Three planets of a gearhead's first stage push this carrier round, and it turns the second stage's sun with 2.8 N m at up to 120 rpm. Measured from its rear face, the planets end 0.2 mm behind it, and a thrust washer lies 5.1 mm in front; the planets turn on hardened 5 mm pins, 13.5 mm from the axis, and load each with 69 N, 3.7 mm behind the face. The sun passes through the middle with 24 teeth of module 0.6, 15.6 mm over the tips and 12.9 mm at the roots. A fixed ring gear, 42 mm inside its teeth, surrounds it all in grease; the yearly need is 300.

Between planets and washer there is room for a plate 5 mm thick, which leaves 0.1 mm of play in front. It is a turned disc of C45.

The pins are pressed into reamed holes of 4.97 mm. Pushed from one side, they load the hole by 69 / 25 + 6 × 69 × 6.2 / (5 × 5²) = 23 MPa, so the plate stays soft. A diameter of 36 mm keeps 2 mm of metal outside the pins and 3 mm of air to the ring's teeth.

The sun's own teeth serve as a spline. I broach matching gaps right through, with a 13.6 mm bore between them and 0.04 mm of room across each tooth for retaining compound, which takes out the play. Between pin hole and spline 3.1 mm remains.

The model, in build123d:

```python
"""First carrier."""

import math
from build123d import *

EDGE = 0.3
PIN_TIGHT = 0.03
MODULE, PRESSURE_ANGLE, THINNING, PLANETS = 0.6, 20, 0.012, 3
SUN1_TEETH = 18
PLANET1_TEETH = 27
SUN2_TEETH = 24
PLANET_PIN_D = 5
CARRIER1_D = 36
CARRIER1_T = 5
SPLINE_BORE = 13.6
BOND_GAP = 0.04
ORBIT1 = MODULE * (SUN1_TEETH + PLANET1_TEETH) / 2
LOW = (Align.CENTER, Align.CENTER, Align.MIN)


def polar(radius, degrees):
    return radius * math.cos(math.radians(degrees)), radius * math.sin(math.radians(degrees))


def tooth_half_angle(teeth, radius, thinning):
    """Half the angle that an involute tooth takes up at a radius."""
    pitch_r = MODULE * teeth / 2
    pressure = math.radians(PRESSURE_ANGLE)
    roll = math.acos(min(1, pitch_r * math.cos(pressure) / radius))
    return math.degrees((math.pi * MODULE / 2 - thinning) / (2 * pitch_r) + math.tan(pressure) - pressure - math.tan(roll) + roll)


def gear_outline(teeth, root=None, tip=None, thinning=THINNING, turn=0, root_fillet=MODULE / 3):
    """Involute teeth; the first stands at the angle turn from +X."""
    pitch_r = MODULE * teeth / 2
    root, tip = root or pitch_r - 1.25 * MODULE, tip or pitch_r + MODULE
    start = max(root, pitch_r * math.cos(math.radians(PRESSURE_ANGLE)))
    lower, upper = ([polar(r, side * tooth_half_angle(teeth, r, thinning)) for r in (start, (start + tip) / 2, tip)] for side in (-1, 1))
    foot = [polar(root - MODULE / 2, side * tooth_half_angle(teeth, start, thinning)) for side in (1, -1)]
    with BuildSketch() as tooth:
        with BuildLine():
            ThreePointArc(*lower)
            ThreePointArc(lower[2], (tip, 0), upper[2])
            ThreePointArc(*upper)
            Polyline(upper[0], *foot, lower[0])
        make_face()
    with BuildSketch() as gear:
        Circle(root)
        with PolarLocations(0, teeth, turn):
            add(tooth.sketch)
        if root_fillet:
            fillet([v for v in gear.vertices() if abs(math.hypot(v.X, v.Y) - root) < 0.001], root_fillet)
    return gear.sketch


SPLINE = dict(teeth=SUN2_TEETH, root=SPLINE_BORE / 2, tip=MODULE * (SUN2_TEETH / 2 + 1.2), thinning=THINNING - BOND_GAP, turn=180 / SUN2_TEETH, root_fillet=0)

with BuildPart() as carrier:
    Cylinder(CARRIER1_D / 2, CARRIER1_T, align=LOW)
    chamfer(carrier.edges().filter_by(GeomType.CIRCLE), EDGE)
    extrude(gear_outline(**SPLINE), amount=CARRIER1_T, mode=Mode.SUBTRACT)
    with PolarLocations(ORBIT1, PLANETS):
        Cylinder((PLANET_PIN_D - PIN_TIGHT) / 2, CARRIER1_T, align=LOW, mode=Mode.SUBTRACT)

result = carrier.part
```
